A 50 mm square post with 6 mm corner radii carries the clamp of a lifting arm. The cylinder that leans the clamp hangs from two ears, and these must be held on the post at a height that is set during assembly. Two of the parts wanted here face each other across the post. The ears, 8 mm thick and 25.8 mm apart, are welded to one of them over 52 mm of its height. The cylinder pulls or pushes almost along the post with up to 5.5 kN, 90 mm from the post's centreline. Between other fittings 89 mm of the post's height is free. That makes 120 a year, for dry indoor use.

Holes through the post would fix the height and weaken the tube, so I clamp it by friction. Two plates, 84 × 62 × 10 mm, are drawn together by four M8 bolts that pass beside the post. With 10 kN in each bolt and a friction coefficient of 0.15, the face on the ears' side alone holds 4 × 10 × 0.15 = 6 kN, just above the cylinder's force, and the far plate adds to it through the bolts.

The bolts stand 62 mm apart across the post, which leaves 2 mm between shank and tube. The plate bends where the post's flat ends, 12 mm inside the bolts: 20 kN × 12 mm on a 62 × 10 section is 232 MPa. That would be at the limit of S235, so I use S355.

The height of 62 mm takes the ears' 52 mm with room for the weld. The outline is laser cut, and the 9 mm holes are drilled.

The part in CadQuery (millimetres):

```python
"""Grip plate. Two of them grip the post, and set the height of the tilt cylinder."""

import cadquery as cq

CLEAR = {4: 4.5, 5: 5.5, 6: 6.6, 8: 9, 10: 11, 12: 13.5, 16: 17.5, 20: 22}
GRIP_PLATE = (84, 62, 10)
GRIP_BOLTS = (62, 43)


result = (
    cq.Workplane("XY")
    .box(*GRIP_PLATE, centered=(True, True, False))
    .edges("|Z")
    .fillet(3)
    .faces(">Z")
    .workplane(origin=(0, 0, GRIP_PLATE[2]))
    .rarray(*GRIP_BOLTS, 2, 2)
    .hole(CLEAR[8])
)
```
